One crossbar moves all three blades of a 380 V switch. Its core is a straight rod on which blades, links and spacers are threaded.

- Datum: the rod's middle.
- Blades are centred at 0 and 85 mm to each side. Each is a different phase, and the steel washers beside it touch the rod.
- Earthed links sit 42.5 mm to each side of the datum.
- All these parts have bores of at least 10.2 mm.
- Moulded caps with M10 threads, 10 mm deep, close the stack at both ends. Their faces are 89.6 mm from the datum. Tightened to 1.5 N m, they must clamp the stack before they bottom.
- The links pull with 936 N in all, and each blade takes a third.
- The crossbar must come apart for changing a blade.
- Service is indoors at up to 40 °C, for 2,000 operations.
- Output is 10,000 a year.

Steel would be the usual choice for a tie rod, but here live washers of all three phases touch it and it would short them. Pultruded glass fibre insulates, and its fibres run lengthwise, where bending needs them.

An outer blade takes 936 / 3 = 312 N, 42.5 mm from the nearest link. That is 13.3 N m, and on a 10 mm rod, with a section modulus of 98 mm³, it makes 135 MPa. Pultruded rod stands several times that along its fibres.

The rod is sawn from stock of the finished diameter, so only the ends need work. It is 197.2 mm long and enters each cap by 9 mm. That leaves 1 mm at the bottom of the hole, so the cap clamps the stack, not the rod. The M10 threads are 12 mm long and run 3 mm past the cap's face, so the cap can still tighten if the stack comes out short. Chamfers of 1 mm start them.

CAD program (CadQuery, mm):

```python
"""Tie rod, along z from one end at z = 0; the brief's datum, the rod's middle, is at z = TIE_L / 2."""

import cadquery as cq

PITCH = 85
BLADE_T = 3
CHEEK_T = 1.5
CHEEK_X = BLADE_T / 2 + CHEEK_T
TIE_D = 10
TIE_CHAMFER = 1
CAP_DEPTH = 10
BAR_WASHER_T = 1.6
CAP_X = PITCH + CHEEK_X + BAR_WASHER_T
TIE_L = 2 * (CAP_X + CAP_DEPTH - 1)

result = (
    cq.Workplane("XY")
    .circle(TIE_D / 2)
    .extrude(TIE_L)
    .edges("%CIRCLE")
    .chamfer(TIE_CHAMFER)
)
```
